Inside the stand of a gantry stage, one piece carries all the controls on two crossed 100 mm tubes. From the cross's middle on the tubes' top (x right, y rear, z up), M6 threads lie at (33, ±150) and (±70, 0), and stone lies 318 mm above. An upright face at x -168 takes, as (y, z) with M4 screws above and below: drives (-5, 85 and 175, 125) ±85, controller (-170, 105) ±75 and port (-95, 150) ±30; also earth screws at (-60, 40), (215, 110), (215, 160). Its back takes a supply (-155, 115) ±85, filter (178, 140) ±55, rail screws (-70 and 130, 145) and guard screws (0 and ±190, 267); leads cross in 15 mm holes at y -155, 10, 100, 190, z 232. The floor takes M4 at (-9, ±60), (68, 137), (68, 213), (60, 62) and (78, 62), and two 110 x 95 mm gussets are welded in at y ±217. The units weigh 7 kg, the drives 1.35 kg each and 160 mm deep, their tabs are 3.5 mm thick, and 30 are needed a year in a dry hall.

Units sit on both faces of the upright, so nuts behind it would be in the way. I want threads in the sheet itself. At 5 mm an M4 thread has seven turns, and an M4x8 through a 3.5 mm tab enters 4.5 mm without coming out on the other side.

One L-shaped sheet does the job: laser-cut, bent once at 5 mm inside radius, then tapped. The floor runs from x -168 to 97 and the upright is 275 mm high, 43 mm under the stone. A length of 450 mm leaves 10 mm beyond the outermost earth screws.

The three drives hang about 80 mm out on average, so they pull with 4.05 × 9.81 × 80 = 3,200 N·mm. Over the 450 mm bend that is under 2 MPa; the gussets are there for stiffness. The one at y 217 sets the height of the earth thread at (215, 110): it is 5 mm thick and reaches up to z 100, so at z 90 it would cover 2.5 mm of the 4 mm hole from behind, and its weld could fill the thread. At z 110 the hole's lower edge is 8 mm above the gusset. Stainless 304 needs no paint, so the earth lugs land on bare metal, and brushing is finish enough.

CAD program (OpenSCAD, mm):

```openscad
// Electrical panel.

$fn = 96;
eps = 0.01;

function row(count, pitch, middle = 0) =
    [for (k = [0 : count - 1]) middle + (k - (count - 1) / 2) * pitch];

CLEARANCE_M6 = 6.6;
TAPPED_M4 = 4;

PANEL_T = 5;
PANEL_L = 450;
PANEL_LEFT = -168;
PANEL_RIGHT = 97;
PANEL_H = 275;
PANEL_CROSS_BOLT = [33, 150];
PANEL_MIDDLE_BOLTS = [-70, 70];
DRIVE_Y = row(3, 90, 85);
DRIVE_Z = 125;

// Height of each unit, and its places [y, z] on the upright
UNIT = [
    [150, [for (y = DRIVE_Y) [y, DRIVE_Z]]],  // Servo drive
    [130, [[-170, 105]]],                     // Motion controller
    [40, [[-95, 150]]],                       // Host port
    [150, [[-155, 115]]],                     // Power supply
    [90, [[178, 140]]]                        // Mains filter
];
UNIT_TAB = 18;
DIN_Y = 30;
DIN_Z = 145;
DIN_HOLES = row(2, 200);
DUCT_X = -9;
DUCT_HOLES = row(2, 120);
INLET_AT = [68, 175];
INLET_HOLES = row(2, 76);
GROMMET_Y = concat([for (y = DRIVE_Y) y + 15], [-155]);
GROMMET_Z = 232;
GROMMET_D = 15;
GUARD_BOLTS = [for (y = row(3, 190)) [y, 267]];
PANEL_EARTHS = [[78, 62], [60, 62]];  // supply, to stand
UPRIGHT_EARTHS = [[-60, 40], [215, 110], [215, 160]];  // to drives, to tray, to bridge; both at y 215 lie above the gusset, which reaches z 100

function unit_holes(unit) = row(2, unit[0] + UNIT_TAB + 2);

PANEL_BOLTS = concat(
    [for (s = [-1, 1]) [PANEL_CROSS_BOLT[0], s * PANEL_CROSS_BOLT[1]]],
    [for (x = PANEL_MIDDLE_BOLTS) [x, 0]]
);
DUCT_BOLTS = [for (y = DUCT_HOLES) [DUCT_X, y]];
INLET_BOLTS = [for (y = INLET_HOLES) [INLET_AT[0], INLET_AT[1] + y]];

upright = concat(
    [for (unit = UNIT, p = unit[1], dz = unit_holes(unit)) [p[0], p[1] + dz]],
    [for (y = DIN_HOLES) [DIN_Y + y, DIN_Z]]
);

function arc(c, r, from, to, steps = 24) =
    [for (i = [0 : steps])
        let (a = from + (to - from) * i / steps)
        [c + r * cos(a), c + r * sin(a)]];

// The section of an angle l by h, of sheet t thick, with inside radius r.
module bent(l, h, t, r) {
    polygon(concat(
        [[l, 0], [l, t]],
        arc(r + t, r, 270, 180),
        [[t, h], [0, h]],
        arc(r + t, r + t, 180, 270)
    ));
}

// Holes through the base, at [x, y]
module drilled_base(points, d) {
    for (p = points)
        translate([p[0], p[1], -eps])
            cylinder(d = d, h = PANEL_T + 2 * eps);
}

// Holes through the upright, at [y, z]
module drilled_upright(points, d) {
    for (p = points)
        translate([PANEL_LEFT - eps, p[0], p[1]])
            rotate([0, 90, 0])
                cylinder(d = d, h = PANEL_T + 2 * eps);
}

module panel() {
    difference() {
        translate([PANEL_LEFT, 0, 0])
            rotate([90, 0, 0])
                linear_extrude(height = PANEL_L, center = true)
                    bent(PANEL_RIGHT - PANEL_LEFT, PANEL_H, PANEL_T, PANEL_T);

        drilled_base(PANEL_BOLTS, CLEARANCE_M6);
        drilled_base(concat(DUCT_BOLTS, INLET_BOLTS, PANEL_EARTHS), TAPPED_M4);
        drilled_upright(concat(upright, GUARD_BOLTS, UPRIGHT_EARTHS), TAPPED_M4);
        drilled_upright([for (y = GROMMET_Y) [y, GROMMET_Z]], GROMMET_D);
    }
}

panel();
```
